This is the outer wall of a welded end truck, which carries one end of a 4 m gantry on two wheels loaded with up to 3,000 N each. From the truck's middle and the rail's underside, 25 mm axles cross it at ±620 mm, 179 mm up; inside it meets bulkheads whose facing sides stand at ±185 mm, a floor 120 mm up, end frames reaching ±772 mm, and decks 435 mm up that turn upward at ±425 mm with a 12 mm radius to reach a beam seat at ±315 mm, 776 mm up. The travel drive goes in sideways between the bulkheads, hangs below the floor, reaches 352 mm up and stands slightly proud of the wall, and on one truck a console arm is held by four M8 bolts at -285 and -221 mm, 610 and 730 mm up; spatter and dust are normal, and 400 walls are needed a year.

The drive decides this wall's form. It enters from the side and hangs below the floor, so the window must be open at the bottom. It is 370 mm wide, flush with the bulkheads, and reaches 430 mm up, 78 mm above the motor.

That leaves 346 mm of plate over the window. If this wall takes half the truck's bending, it sees 6 × (3,000 × 620 / 2) / (8 × 346²) = 6 MPa, so an open window costs no strength that matters.

I laser-cut it from 8 mm S235, which welds readily and gives the console arm's M8 threads one diameter of depth. The upper outline follows the decks, including their 12 mm bend, so the seams run along flush edges.

The axle holes are bored to 25 mm through both walls after welding; cut beforehand, they would be pulled out of line. Both trucks use the same plate, so one has the arm's holes unused. Four more M8 holes flank the window.

The model, in build123d:

```python
"""Truck outer side."""

from build123d import *

UP = (0, 0, 1)
RIGHT = (1, 0, 0)
BACK = (0, 1, 0)
CUT = Mode.SUBTRACT
BOTH = (-1, 1)
RAIL_TOP = 104
TRUCK_HALF, TRUCK_END, TRUCK_BOTTOM, TRUCK_TOP, TRUCK_WALL = 100, 772, 120, 435, 8
TRUCK_IN = TRUCK_HALF - TRUCK_WALL
PEDESTAL_FOOT, PEDESTAL_NECK, PEDESTAL_TOP, PLATE_BEND = 425, 315, 776, 12
WINDOW, WINDOW_TOP = 185, 430
WINDOW_HOLES = [(-TRUCK_HALF, s * 205, z) for s in BOTH for z in (172, 450)]
WHEEL_D = 150
WHEEL_Y = 620
AXLE_Z = RAIL_TOP + WHEEL_D / 2
B6205 = (25, 52, 15, 33.6)
ARM_BOLTS = [(y, z) for y in (-285, -221) for z in (610, 730)]


def at(point, way=UP):
    """A place whose Z axis points the given way; its X axis stays the machine's X where it can."""
    return Location(Plane(point, x_dir=BACK if way[0] else RIGHT, z_dir=way))


def outline(corners, plane=Plane.XY):
    """A sketch through corners (u, v), or (u, v, radius) where they are rounded."""
    with BuildSketch(plane) as sketch:
        Polygon(*[c[:2] for c in corners], align=None)
        for u, v, radius in (c for c in corners if len(c) == 3):
            fillet(sketch.vertices().sort_by_distance((u, v, 0))[0], radius)
    return sketch.sketch


def prism(axis, span, corners, mode=Mode.ADD):
    """Extrudes an outline over a span of X (corners y, z), Y (x, z) or Z (x, y)."""
    plane, way = {"X": (Plane.YZ.offset(span[0]), RIGHT), "Y": (Plane.XZ.offset(-span[0]), BACK), "Z": (Plane.XY.offset(span[0]), UP)}[axis]
    extrude(outline(corners, plane), span[1] - span[0], dir=way, mode=mode)


def mirrored(half):
    """Completes an outline that is symmetric about u = 0."""
    return half + [(-c[0], *c[1:]) for c in reversed(half)]


def rods(d, starts, way, length, mode=Mode.ADD):
    with Locations(*[at(start, way) for start in starts]):
        Cylinder(d / 2, length, align=(Align.CENTER, Align.CENTER, Align.MIN), mode=mode)


def drill(d, starts, way, depth):
    rods(d, starts, way, depth, CUT)


def truck_side(span):
    prism("X", span, mirrored([(TRUCK_END, TRUCK_BOTTOM), (TRUCK_END, TRUCK_TOP), (PEDESTAL_FOOT, TRUCK_TOP, PLATE_BEND), (PEDESTAL_NECK, PEDESTAL_TOP)]))
    drill(B6205[0], [(span[0], s * WHEEL_Y, AXLE_Z) for s in BOTH], RIGHT, TRUCK_WALL)


span = (-TRUCK_HALF, -TRUCK_IN)
with BuildPart() as side:
    truck_side(span)
    prism("X", span, mirrored([(WINDOW, TRUCK_BOTTOM), (WINDOW, WINDOW_TOP, 8)]), CUT)
    drill(8, WINDOW_HOLES + [(-TRUCK_HALF, y, z) for y, z in ARM_BOLTS], RIGHT, TRUCK_WALL)

result = side.part
```
